This is the lowest member of the left end frame of a wheeled stand. Two legs of 40 mm square tube rise from its ends; the frame is 700 mm deep outside, with closed, flush corners.

Positions are from the rail's middle.
- Castors: M12 stems from below, 310 forward and 310 back. Each screws into a nut on a 50 x 34 x 4 steel plate, which has to lie inside the rail. A castor carries up to 1,120 N on an uneven floor, and its wheel touches the floor 30 mm off the stem, in any direction.
- Foot frame: a 40 mm tube lies along the inner side, held by two M8 screws at mid-height, one at the middle and one 220 back. Up to 200 N presses down on it 60 mm ahead of the middle. The screws come from the other tube, and nobody can reach inside this one.

Floors are mopped. 600 a year.

The plates for the castors have to go inside, so the rail must be hollow and open until it is welded. Stock 40 x 40 x 1.5 tube in S235 has 37 mm inside, which takes the 34 mm plates. It is sawn with mitred ends, 700 long below and shorter above, and the mitres close it once the legs are on.

Each stem has a 13 mm hole in the lower wall, 40 mm from the end and only 20 from the leg's centreline. With the wheel swung inward the lever is 50 mm: 1,120 x 50 = 56,000 N mm, or at most about 26 MPa even at the drilled section.

For the foot frame the inner wall has two 11 mm holes for M8 rivet nuts, which are set from outside. The front one carries 200 x 280 / 220 = 255 N, and 255 / (11 x 1.5) = 15 MPa of bearing is easy for this wall.

The model, in CadQuery:

```python
"""Left bottom rail. Here x points to the back, y up and z to the inner side."""

import cadquery as cq

TUBE, TUBE_WALL, TUBE_R = 40, 1.5, 3
STAND_D = 700
FOOT_BOLT_Y = (-130, -350)  # from the rail's back end
STEM_Y = 310
CLEAR = {3: 3.4, 4: 4.5, 5: 5.5, 6: 6.6, 8: 9, 12: 13}  # holes for screws,
RIVET = 11
SIDES = (1, -1)  # back, front


def tube(length):
    """Square tube along x, mitred at both ends, with its long wall at -y."""
    inside = TUBE - 2 * TUBE_WALL
    bore = (
        cq.Workplane("XY")
        .box(length + 2, inside, inside)
        .edges("|X")
        .fillet(TUBE_R - TUBE_WALL)
    )
    bar = cq.Workplane("XY").box(length, TUBE, TUBE).edges("|X").fillet(TUBE_R).cut(bore)

    middle = (length - TUBE) / 2  # half length on the tube's axis
    mitred = (
        cq.Workplane("XY")
        .polyline(
            [
                (-middle - TUBE, -TUBE),
                (middle + TUBE, -TUBE),
                (middle - TUBE, TUBE),
                (-middle + TUBE, TUBE),
            ]
        )
        .close()
        .extrude(TUBE, both=True)
    )
    return bar.intersect(mitred)


result = (
    tube(STAND_D)
    # stem bolts, through the long wall
    .copyWorkplane(cq.Workplane("XZ", origin=(0, -TUBE / 2, 0)))
    .pushPoints([(s * STEM_Y, 0) for s in SIDES])
    .hole(CLEAR[12], 4)
    # rivet nuts for the foot bolts, through the inner wall
    .copyWorkplane(cq.Workplane("XY", origin=(0, 0, TUBE / 2)))
    .pushPoints([(y + STAND_D / 2, 0) for y in FOOT_BOLT_Y])
    .hole(RIVET, 4)
)
```
